- 300 a year, for a bench tool that keeps its own hexagon key.
- Job: closes the outer end of a rod seat in an aluminium upright, and holds the key where its two arms meet.
- Seat: 15 mm across, 4.5 mm deep, on the rod's axis. The cap ends flush with the upright. The steel rod stops 0.5 mm behind it.
- Key: 1.5 mm across flats, with a 2.5 mm bend radius on its centreline. The corner of its L lies on the rod's axis, one arm pointing forward and one down. Both arms run on into grooves in the upright, 2 mm wide and 1 mm deep. The forward arm ends 3 mm past the upright's front edge.
- A magnet of 6 x 3 mm holds the key and must touch it.
- Load: a fingertip pulling the key off. Wiped with alcohol.

This is a small round plug with a magnet in it, so it is turned from aluminium bar and then slotted. Aluminium does not draw the magnet's field away from the key, as steel would.

The disc is 14.95 mm across and 4.5 mm thick: flush in its seat, with 0.05 mm of play for adhesive. Its edges are broken by 0.3 mm.

A 6.1 mm hole runs right through. The magnet is bonded in from behind, level with the groove floor, which leaves 0.5 mm free at the back. The hole also clears the key's bend: the bend's outline stays within about 2.6 mm of the axis, inside the hole's 3.05 mm radius, so no curved pocket has to be milled.

Two grooves, 2 mm wide and 1 mm deep, run out from the hole at a right angle and meet those in the upright. The key stands 0.5 mm proud. That alone gives a fingernail no hold, as the hexagon is widest 0.25 mm below the face, but a fingertip can get behind the free end of the forward arm and lift the key out.

The part in OpenSCAD (millimetres):

```openscad
// Key cap. Origin: centre of the back face, on the rod's axis.
// Z points out of the upright, -Y forward and +X down.

$fn = 96;

eps = 0.01;

BREAK = 0.3;  // broken edges
CAP_D = 15;
CAP_T = 4.5;  // depth
CAP_PLAY = 0.05;  // glue line
KEY_SLOT = 2;
KEY_SLOT_DEEP = 1;
KEY_MAGNET_SEAT = 6.1;

module make_rod(d, length, edge) {
    hull() {
        cylinder(d = d - 2 * edge, h = length);
        translate([0, 0, edge])
            cylinder(d = d, h = length - 2 * edge);
    }
}

module make_end_cap() {
    make_rod(CAP_D - CAP_PLAY, CAP_T, BREAK);
}

difference() {
    make_end_cap();

    translate([0, 0, -eps])
        cylinder(d = KEY_MAGNET_SEAT, h = CAP_T + 2 * eps);

    for (a = [-90, 0])
        rotate([0, 0, a])
            translate([0, -KEY_SLOT / 2, CAP_T - KEY_SLOT_DEEP])
                cube([CAP_D, KEY_SLOT, KEY_SLOT_DEEP + eps]);
}
```
